A machine's guard has side wings that are delivered as separate frames. Where a wing meets the main guard, two upright posts stand side by side, and this part joins them.

- Both posts are 30 x 30 mm slotted profile, touching, with flush faces.
- Each has an upright slot in its middle, so the two slots are 30 mm apart. They take M6 slot nuts at any height.
- Each wing has two such joints, one near the floor and one near the top.
- A person may push the wing's middle sideways with 300 N. Half of that reaches the joints, 75 N each, square to the part's face.
- The posts must stay parallel.
- It must come off with hand tools.
- Eight a year.

I use a flat plate with four M6 screws, two in each slot. One screw per post would hold them together but let them pivot; two, 70 mm apart, keep them parallel.

The plate is laser-cut from 4 mm aluminium sheet, 56 x 100 mm. The width stays 2 mm inside the posts' outer edges, so no corner sticks out where people pass. The height leaves 15 mm beyond the screws.

The load is small. Taken over the 30 mm between the slots, 75 N makes 2.3 N m. Across the line of holes 86.8 mm of width remains, and the stress is about 10 MPa. The holes are 6.6 mm, which lets the fitter line up the posts before he tightens. Aluminium matches the profile and needs no paint.

The part in CadQuery (millimetres):

```python
"""Wing plate."""

import cadquery as cq

PROFILE = 30
JOIN_T = 4
JOIN_L = 56
WING_PLATE_H = 100
WING_PLATE_PITCH = 70
CLEARANCE = {3: 3.4, 4: 4.5, 5: 5.5, 6: 6.6, 8: 9}

w = JOIN_L
h = WING_PLATE_H
t = JOIN_T
d = CLEARANCE[6]
r = 2

result = (
    cq.Workplane("XY")
    .box(w, h, t, centered=(True, True, False))
    .edges("|Z")
    .fillet(r)
    .faces(">Z")
    .workplane(origin=(0, 0, t))
    .rarray(PROFILE, WING_PLATE_PITCH, 2, 2)
    .hole(d)
)
```
